This part carries a mower's charging socket and guides its bumper.

Datum: x = 0 at the housing's screw posts, forward positive; y from the centreline; z above the lawn.

- Posts: y = ±59, z = 116 and 147, for 4.2 mm screws. The housing's wall lies at x = -13; it is strong only near z = 108, at its floor. Its underside lies at z = 104, and the space below is free for the guides.
- Dock tongue: needs 92 x 28 mm, with corners of 11 mm radius, centred at z = 123. Two contacts, 14 mm wide, are screwed on at y = ±35.5 and must not turn. Their leads go backward.
- Bumper: slides on two 8 mm sleeves at y = ±52, z = 89, and may yaw 2 degrees. Magnets behind the sleeves stop it at x = -24. Its posts, with ribs 15 mm across, rest at x = 21 and must stop after 10 mm. Springs, 11 mm across, are 20 mm long at rest.
- Two rubber buffers, 18 x 6 x 28 mm, at y = ±28, z = 90, pass on 640 N in all.
- Wet, outdoors. 100,000 a year.

The 640 N decides this part. It arrives at the buffers, in the middle of a plate that is screwed on only near its sides, while the housing is strong only at its floor. So ribs behind the 3 mm plate lead the force to one horizontal rib at z = 108, 112 mm long and 2.4 mm thick, which all but touches the wall. The buffers push 18.2 mm below this rib, so the plate tips about it, and the upper screws, 38.8 mm above it, hold the plate with 640 x 18.2 / 38.8 = 300 N, or 150 N each. The rib thus bears with 640 + 300 = 940 N, at 940 / 269 = 3.5 MPa. Both are little for the housing's PP-GF30. The upright ribs stop 0.8 to 1 mm short, so that the weak wall takes no push, only the pull at the screws.

I mould it in PA6-GF30, which is stiff and lets steel sleeves slide. The guide holes are 25 mm long and oval, 9.6 x 8.4 mm, so the bumper can yaw without jamming. In front of them, cups hold the springs, and their rims at x = 11 stop the bumper.

The socket's collar is 17.5 mm deep. Low ribs beside each contact keep it from turning, and a 14 mm peg holds each buffer. The mould opens forward.

The part in build123d (millimetres):

```python
"""Nose. Charging socket, and the two guides for the bumper's sleeves. The datum's x = 0 lies at x = 426 here; y and z are the same. The tub is the housing."""

import math
from build123d import *

WALL = 3
THIN = 2.4
RIB = 1.8
DRAFT = 1
CLEAR = 4.6
SMALL_PILOT = 2.3
SMALL_BOSS = 6.2
SMALL_GRIP = 9.5
BUMP = 10
SLOT_W, SLOT_H, SLOT_Z = 92, 28, 123  # takes the dock's charging tongue
GUIDES, GUIDE_X, SPACER, GUIDE_SPRING = [(-52, 89), (52, 89)], 447, (8, 4.3, 45), (11, 0.9, 20)
BUFFERS = [(-28, 90), (28, 90)]
BUFFER = (18, 6, 28)
BUFFER_PEG = 14
GUIDE_SLOT = (9.6, 8.4, 4.1)
TUB_PLAN = [(-96, -148, 40), (414, -148, 80), (414, 148, 80), (-96, 148, 40)]
TUB_Z = 166
FRONT_FLOOR = 104
TUB_EDGE = 3
NOSE_SEAT_X = 426
NOSE_SCREWS = [(side * 59, z) for z in (116, 147) for side in (-1, 1)]
NOSE_RIBS, NOSE_RIB_Z = (-28, -10, 10, 28), (81, FRONT_FLOOR + TUB_EDGE + THIN / 2, 121)
CONTACT_Y = 28
CONTACT_W = 14
CONTACT_FOOT = 14


def lean(height, degrees=DRAFT):
    """What a drafted face gains over its height."""
    return abs(height) * math.tan(math.radians(degrees))


def rect(length, width, radius=0, at=(0, 0)):
    return [(at[0] + a * length / 2, at[1] + b * width / 2, radius) for a, b in ((-1, -1), (1, -1), (1, 1), (-1, 1))]


def outline(corners, z=0, grow=0, on=Plane.XY):
    """The face inside corners (x, y) or (x, y, radius), counter-clockwise, grown by so much on every side."""
    points, stops = [Vector(c[0], c[1], z) for c in corners], []
    for k, point in enumerate(points):
        a, b = (point - points[k - 1]).normalized(), (points[(k + 1) % len(points)] - point).normalized()
        turn = math.atan2(a.cross(b).Z, a.dot(b))
        out = Vector(a.Y + b.Y, -a.X - b.X).normalized()
        point += out * (grow / math.cos(turn / 2))
        radius = max(corners[k][2] + math.copysign(1, turn) * grow, 0.3) if corners[k][2:] and corners[k][2] else 0
        back = radius * math.tan(abs(turn) / 2)
        stops.append((point - a * back, point - out * math.copysign(radius / math.cos(turn / 2) - radius, turn), point + b * back, radius))
    edges = []
    for k, (start, middle, end, radius) in enumerate(stops):
        edges += [Edge.make_three_point_arc(start, middle, end)] if radius else []
        edges.append(Edge.make_line(end, stops[(k + 1) % len(stops)][0]))
    return on * Face(Wire(edges))


def block(corners, root, tip, grow=0, draft=DRAFT, on=Plane.XY):
    """A drafted prism: its outline, grown by grow, lies at root, and it narrows toward tip."""
    if not draft:
        return Solid.extrude(outline(corners, root, grow, on), on.z_dir * (tip - root))
    ends = outline(corners, root, grow, on), outline(corners, tip, grow - math.copysign(lean(tip - root, abs(draft)), draft), on)
    return Solid.make_loft([face.outer_wire() for face in ends], ruled=True)


def pin(at, d, root, tip, draft=DRAFT, on=Plane.XY):
    """A round post or core of diameter d at its tip, wider toward its root."""
    plane = Plane(on.from_local_coords((at[0], at[1], root)), z_dir=on.z_dir * math.copysign(1, tip - root))
    return Solid.make_cone(d / 2 + lean(tip - root, draft), d / 2, abs(tip - root), plane) if draft else Solid.make_cylinder(d / 2, abs(tip - root), plane)


def bore(at, d, z0, z1, on=Plane.XY):
    return pin(at, d, z0, z1, 0, on)


def cored(at, d, mouth, end, on=Plane.XY):
    """A moulded hole with the least draft; its diameter is d just inside its mouth."""
    return pin(at, d - 2 * lean(abs(end - mouth) - 4, 0.55), mouth, end, 0.55, on)


def rib(a, b, root, tip, thick=RIB, on=Plane.XY):
    """A drafted rib from a to b, so thick at its tip."""
    along = (Vector(*b) - Vector(*a)).normalized()
    side = Vector(-along.Y, along.X) * (thick / 2)
    corners = [(p.X, p.Y) for p in (Vector(*a) - side, Vector(*b) - side, Vector(*b) + side, Vector(*a) + side)]
    return block(corners, root, tip, lean(tip - root, 0.6), 0.6, on)


def inside_corners(part, height, on=Plane.XY):
    """The edges along which walls stand on a face at that height."""
    corners = []
    for floor in part.faces().filter_by(on).filter_by(lambda face: abs(on.to_local_coords(face.center()).Z - height) < 0.01):
        rim, foot, up = floor.edges(), floor.center(), floor.normal_at()
        corners += [edge for wall in part.faces() if (wall.center() - foot).dot(up) > 0.01 for edge in wall.edges() if edge in rim]
    return corners


FRONT = Plane.YZ
TUB_FRONT = TUB_PLAN[1][0]
CONTACT_SCREWS = [(side * (CONTACT_Y + CONTACT_FOOT / 2 + 0.5), SLOT_Z) for side in (-1, 1)]
CONTACT_LEADS = [(side * (CONTACT_Y + 2), SLOT_Z + 4.5) for side in (-1, 1)]

back, face, mouth = NOSE_SEAT_X, NOSE_SEAT_X + WALL, GUIDE_X - 0.5
slot, seat = rect(SLOT_W, SLOT_H, 11, (0, SLOT_Z)), GUIDE_X - GUIDE_SPRING[2]
low, sill, high = NOSE_RIB_Z
tub = TUB_FRONT - lean(TUB_Z - sill)
with BuildPart() as nose:
    with BuildPart() as ribs:  # carry a knock from the buffers to the edge of the tub's floor
        add([rib((y, low), (y, high), back + 1, tub + 1, on=FRONT) for y in NOSE_RIBS] + [rib((y, z), (y, sill), back + 1, tub + 1, on=FRONT) for y, z in GUIDES])
        add(rib((GUIDES[0][0] - 4, sill), (GUIDES[1][0] + 4, sill), back + 1, tub + 0.05, THIN, FRONT))
        fillet(ribs.edges(Select.NEW).filter_by(lambda edge: edge.length > 2 * WALL), THIN / 2)
    add(block(rect(134, 76, 8, (0, 117)), back, face, on=FRONT))
    add(block(slot, face - 1, mouth, 2.8, on=FRONT).cut(block(slot, mouth, face - 1, 0.4, on=FRONT)))
    add([pin(at, SPACER[0] + 6, back + 1, GUIDE_X - SPACER[2], on=FRONT) for at in GUIDES] + [pin(at, GUIDE_SPRING[0] + 5, face - 1, GUIDE_X - BUMP, on=FRONT) for at in GUIDES])
    fillet(inside_corners(nose.part, face, FRONT), THIN / 2)
    fillet(inside_corners(nose.part, back, FRONT), RIB / 2)
    add([pin(at, SMALL_BOSS, back + 1, face - SMALL_GRIP - 2, on=FRONT) for at in CONTACT_SCREWS] + [pin(at, BUFFER[1] + 0.2, face - 1, face + BUFFER_PEG, 0.55, FRONT) for at in BUFFERS])
    add([rib((y - 5, z + dz), (y + 4, z + dz), face - 1, face + 2, on=FRONT) for y, z in CONTACT_SCREWS for dz in (-CONTACT_W / 2 - 1.1, CONTACT_W / 2 + 1.1)])  # keep each contact from turning
    add([block(rect(*GUIDE_SLOT, at), seat, GUIDE_X - SPACER[2], 0, -0.55, FRONT) for at in GUIDES], mode=Mode.SUBTRACT)  # oval, so that one corner of the bumper can give alone
    add([pin(at, GUIDE_SPRING[0] + 0.6, mouth, seat, on=FRONT) for at in GUIDES], mode=Mode.SUBTRACT)
    add([bore(at, CLEAR, back, face, FRONT) for at in NOSE_SCREWS] + [cored(at, SMALL_PILOT, face, face - SMALL_GRIP, FRONT) for at in CONTACT_SCREWS], mode=Mode.SUBTRACT)
    add([bore(at, 3, back, face, FRONT) for at in CONTACT_LEADS] + [cored(at, 3, face + BUFFER_PEG, face, FRONT) for at in BUFFERS], mode=Mode.SUBTRACT)

result = nose.part
```
